One central clamp is to hold down the lid over a film sealer's rotating jaws. The lid comes off daily, when the crimpers are brushed, so this part is handled often and in full view.

Take the lid's top face as zero, on the thread's axis:
- The lid is 2 mm painted steel, with an 11 mm hole. It weighs about 2.5 kg.
- Under it stands a steel boss, 30 mm across, with an M10 thread from −2 to −15.

The lid has its own safety switch, but the clamp must stay tight while the machine shakes at up to 230 strokes a minute. It should run down by hand and be tightened with a common spanner. Flour, sugar and wet cloths reach it, so it must not rust. One per machine, 300 a year.

The clamp is screw, washer and grip in one piece, so there is no loose washer to drop into the jaws when the lid is opened.

The M10 stud is 15 mm long: 2 mm for the lid and 13 mm for the boss, in which about 11 mm of thread grip. A run-out groove under the flange lets it seat flat. The flange is 55 mm across and 3 mm thick; it covers the 11 mm hole and presses the lid on the boss.

Above it stands a 28 mm grip that reaches 32 mm over the lid, enough for the fingers to spin it down. Two flats, 24 mm apart, are milled in its upper 16 mm, so a spanner clears the lid's paint.

Stainless 303 turns easily, and it doesn't rust even where a spanner chips its chrome. Every shape except the flats is round, so 300 a year are turned from bar.

CAD program (build123d, mm):

```python
"""Lid clamp."""

import math
from build123d import *

SIDES = (-1, 1)  # the two flats, at -x and +x
COARSE = {3: 0.5, 4: 0.7, 5: 0.8, 6: 1, 8: 1.25, 10: 1.5, 12: 1.75, 16: 2, 20: 2.5}  # ISO 261
CUT = Mode.SUBTRACT


def oblong(u0, u1, v0, v1, radius=0):
    return [(u0, v0, radius), (u1, v0, radius), (u1, v1, radius), (u0, v1, radius)]


def outline(corners):
    """A sketch through corners (u, v) or (u, v, radius)."""
    spots, stops = [Vector(c[0], c[1]) for c in corners], []
    for k, (here, corner) in enumerate(zip(spots, corners)):
        radius = corner[2] if len(corner) > 2 else 0
        back, on_ = (spots[k - 1] - here).normalized(), (spots[(k + 1) % len(spots)] - here).normalized()
        half = math.radians(back.get_angle(on_)) / 2
        stops.append((here + back * radius / math.tan(half), here + (back + on_).normalized() * (radius / math.sin(half) - radius), here + on_ * radius / math.tan(half)) if radius else (here,))
    with BuildSketch(mode=Mode.PRIVATE) as sketch:
        with BuildLine():
            for before, stop in zip(stops[-1:] + stops, stops):
                if (stop[0] - before[-1]).length > 1e-6:
                    Line(before[-1], stop[0])
                if len(stop) > 1:
                    ThreePointArc(*stop)
        make_face()
    return sketch.sketch


def block(x0, x1, y0, y1, z0, z1, mode=Mode.ADD):
    with Locations(((x0 + x1) / 2, (y0 + y1) / 2, (z0 + z1) / 2)):
        Box(abs(x1 - x0), abs(y1 - y0), abs(z1 - z0), mode=mode)


def turned(profile, mode=Mode.ADD):
    """Revolves corners (radius, z) about z."""
    revolve(Plane.XZ * outline(profile), Axis.Z, mode=mode)


def stepped(start, *steps, bore=0, edge=0.5):
    """A turned piece along z from start, in steps (diameter, to z), with both ends chamfered."""
    corners, z = [], start
    for diameter, end in steps:
        corners, z = corners + [(diameter / 2, z), (diameter / 2, end)], end
    (first, _), (last, _) = corners[0], corners[-1]
    turned([(bore / 2, start), (first - edge, start), (first, start + edge), *corners[1:-1], (last, z - edge), (last - edge, z), (bore / 2, z)])


def groove(start, end, inner, outer):
    turned(oblong(inner / 2, outer / 2, *sorted((start, end))), CUT)


def thread_relief(diameter, shoulder, way):
    """The run-out between a shoulder and the outside thread that leaves it this way."""
    groove(shoulder, shoulder + way * math.ceil(1.5 * COARSE[diameter]), round(diameter - 1.3 * COARSE[diameter], 1), diameter + 1)


with BuildPart() as clamp:
    stepped(-15, (10, 0), (55, 3), (28, 32), edge=1)
    thread_relief(10, 0, -1)
    for s in SIDES:
        block(s * 12, s * 15, -15, 15, 16, 32, CUT)

result = clamp.part
```
